A ball screw lifts the robot's carriage, and this bracket ties its nut to the carriage plate. Measure from the screw's axis and the top of the nut's flange.

- Nut: body 24 mm across, rising 30 mm; flange 40 mm across, cut to 30 mm from front to rear, with six M4 clearance holes on a 32 mm circle at 0, 45, 135, 180, 225 and 315°.
- Plate: rear face 39 mm in front of the axis; M5 screws at x ±10 and ±28 mm, 4 mm dowels at ±19 mm, all 10 mm up.
- Room: 78 mm between the guide blocks. From 11 mm in front of the axis backward there is only a channel 46 mm wide, which narrows from 7 mm behind the axis to 28 mm wide at 16.5 mm. A grease line runs forward just under the flange's top.

The nut pushes with 700 N, at peak 2,000 N, and must find its own place before it is tightened. Clean room, 300 a year.

Seen from above the bracket is a T: a broad foot on the carriage plate, and a nose that reaches into the channel round the nut. I mill it from 6061-T6. Bore, flange seat and mounting face are cut in one set-up, so that they stand square.

The foot is 74 mm wide and the nose 42 mm, which leaves 2 mm beside the guide blocks and in the channel. The nose's rear corners are cut off, because the channel narrows there.

The bore is 24.5 mm for a 24 mm nut. With that play the nut lines itself up on the screw before its six M4 screws are tightened. Two dowels fix the bracket on the plate first, so these six are tightened last.

The bracket is 20 mm high, with its four M5 threads halfway up. At peak the nut pries with 2,000 N × 39 mm = 78 N m. Over the 10 mm to the foot's edge that is 7.8 kN, or just under 2 kN for each screw. Nothing hangs below the flange's seat, so the grease line stays free.

CAD program (FreeCAD, mm):

```python
"""Nut bracket. The origin is on the screw."""

import math
import FreeCAD as App
import Part
from FreeCAD import Vector

UP = Vector(0, 0, 1)
BACK = Vector(0, 1, 0)
SIDES = (-1, 1)


def swung(x, y, angle):
    c, s = math.cos(math.radians(angle)), math.sin(math.radians(angle))
    return x * c - y * s, x * s + y * c


def both_sides(*points):
    return [(s * x, y) for s in SIDES for x, y in points]


def level(points, z):
    return [Vector(x, y, z) for x, y in points]


PITCH = {2.5: 0.45, 3: 0.5, 4: 0.7, 5: 0.8, 6: 1}
EDGE = 0.5
PRESS = 0.02
SEAT_Y = 86
DOWEL_IN = 8
BLOCK_H = 28
SCREW_Y = 97
NUT_Z = 133
NUT_D = 24
NUT_FLANGE = 40
NUT_FLATS = 30
NUT_HOLES = [swung(16, 0, a) for a in (0, 45, 135, 180, 225, 315)]
EAR_W = 74
BRACKET_H = 20
BRACKET_SCREWS = both_sides((10, NUT_Z + BRACKET_H / 2), (28, NUT_Z + BRACKET_H / 2))
BRACKET_DOWELS = both_sides((19, NUT_Z + BRACKET_H / 2))
CARRIAGE_BACK = SEAT_Y - BLOCK_H


def drill(d, depth, mouths, way):
    return [Part.makeCylinder(d / 2, depth, mouth, way) for mouth in mouths]


def tap(m, depth, mouths, way):
    """A blind thread, with its core hole three pitches deeper."""
    return drill(m, depth, mouths, way) + drill(m - PITCH[m], depth + 3 * PITCH[m], mouths, way)


def bore(d, depth, mouths, way):
    """A reamed or bored hole, with its lead-in."""
    lead_ins = [Part.makeCone(d / 2 + EDGE, d / 2, EDGE, mouth, way) for mouth in mouths]
    return drill(d, depth, mouths, way) + lead_ins


def prism(points, height):
    """An upright prism on a polygon of corners (x, y) or (x, y, radius)."""
    corners = [Vector(p[0], p[1], 0) for p in points]
    solid = Part.Face(Part.makePolygon(corners + corners[:1])).extrude(UP * height)
    for x, y, radius in [p for p in points if len(p) == 3]:
        middle = Vector(x, y, height / 2)
        edges = [e for e in solid.Edges if e.CenterOfMass.distanceToPoint(middle) < 0.001]
        solid = solid.makeFillet(radius, edges)
    return solid


front, shoulder, nose = CARRIAGE_BACK - SCREW_Y, SEAT_Y - 2 - SCREW_Y, NUT_FLANGE / 2 + 1
half = [(EAR_W / 2, front), (EAR_W / 2, shoulder, 2), (nose, shoulder, 4.5), (nose, 6.5), (13, NUT_FLATS / 2)]
part = prism(half + [(-p[0], *p[1:]) for p in half[::-1]], BRACKET_H)
part = part.cut(bore(NUT_D + 0.5, BRACKET_H, [Vector(0, 0, 0)], UP))  # the nut finds its own place before its screws are tightened
part = part.cut(bore(4 - PRESS, DOWEL_IN + 1, [Vector(x, front, z - NUT_Z) for x, z in BRACKET_DOWELS], BACK))
part = part.cut(tap(4, 12, level(NUT_HOLES, 0), UP))
part = part.cut(tap(5, 11, [Vector(x, front, z - NUT_Z) for x, z in BRACKET_SCREWS], BACK))

result = part.removeSplitter()
Part.show(result)
```
